- Closes the joint between a drone's plastic nose hood and the flat metal deck under it, against dust and spray.
- Datum: the deck's straight front edge, on the centre line.
- The hood's wall is 2.5 mm thick. Its outside is 75.2 mm from the centre line at the front edge and 84.5 mm at 80 mm back, on straight sides. A front wall joins them.
- Screwed down, the hood's ears touch the deck and the foot of the wall stands 1.4 mm above it.
- A flat plate stands against the front edge, so nothing may project there.
- Screw holes of 4.5 mm: 85 mm out at 20 mm back, and 89.5 mm out at 56 mm back.
- From 80 mm back, other seals take over.
- The hood comes off for service.
- Yearly need: 4,000.

A 1.4 mm gap under a thin wall wants something soft that needs little screw force. I use closed-cell foam 2 mm thick, squeezed by 30%. The cells hold no water, and the hood's ears set the squeeze, so it cannot be overtightened.

The shape is a flat U, open at the back, die-cut in one piece so that the front corners have no joints. Its strip is 6 mm wide under a 2.5 mm wall. Along the sides 1.5 mm shows outside and 2 mm lies inside, which allows for hand placing and for the hood's tolerance. At the front the strip is flush with the deck's edge, to clear the plate there. The legs end 80 mm back, where the other seals begin. The outer edge passes more than 3 mm inside the screw holes, so they need no cut-outs.

The shape alone does not hold the strip once the hood is off, and it has only 1.5 mm to spare outside the wall. So I order the foam with a self-adhesive underside, and it is stuck to the deck before the hood goes on; its top stays bare, so that the hood lifts off freely.

The model, in build123d:

```python
"""Nose gasket. The deck's front edge lies at y = -300, and y runs toward the back; z = 0 is the deck's top."""

from build123d import *

FOAM_T = 2  # closed-cell, with a self-adhesive underside that sticks to the deck


def mirrored(half):
    """The whole of an outline whose right half is given."""
    return [*half, *[(-p[0], *p[1:]) for p in reversed(half)]]


NOSE_Y = -300
NOSE_PLAN = mirrored([(75, NOSE_Y, 8), (88, -190)])
NOSE_GASKET_END = -220
NOSE_GASKET_W = 6


def outline(points, inset=0):
    """A closed outline; a third number rounds that corner."""
    with BuildSketch() as sketch:
        Polygon(*[p[:2] for p in points], align=None)
        for x, y, radius in (p for p in points if len(p) == 3):
            fillet(sketch.vertices().sort_by_distance((x, y, 0))[0], radius)
        if inset:
            offset(amount=-inset, kind=Kind.INTERSECTION)
    return sketch.sketch


def pad(profile, depth, draft=0, on=Plane.XY, both=False, mode=Mode.ADD):
    """Extrudes a profile from a plane, narrowing by the draft."""
    with BuildPart() as feature:
        extrude(profile, abs(depth), taper=draft)
        if both or depth < 0:
            mirror(about=Plane.XY, mode=Mode.ADD if both else Mode.REPLACE)
    add(on.location * feature.part, mode=mode)


def nose_half(y):
    """The nose's half width at the deck."""
    (front, front_y, _), (back, back_y) = NOSE_PLAN[:2]
    return front + (back - front) * (y - front_y + 2) / (back_y - front_y + 2)


def nose_gasket_plan():
    outside = [(nose_half(y) + 1.5, y) for y in (NOSE_Y, NOSE_GASKET_END)]
    return outline(mirrored(outside + [(nose_half(y) + 1.5 - NOSE_GASKET_W, y) for y in (NOSE_GASKET_END, NOSE_Y + NOSE_GASKET_W)]))


with BuildPart() as gasket:
    pad(nose_gasket_plan(), FOAM_T)

result = gasket.part
```
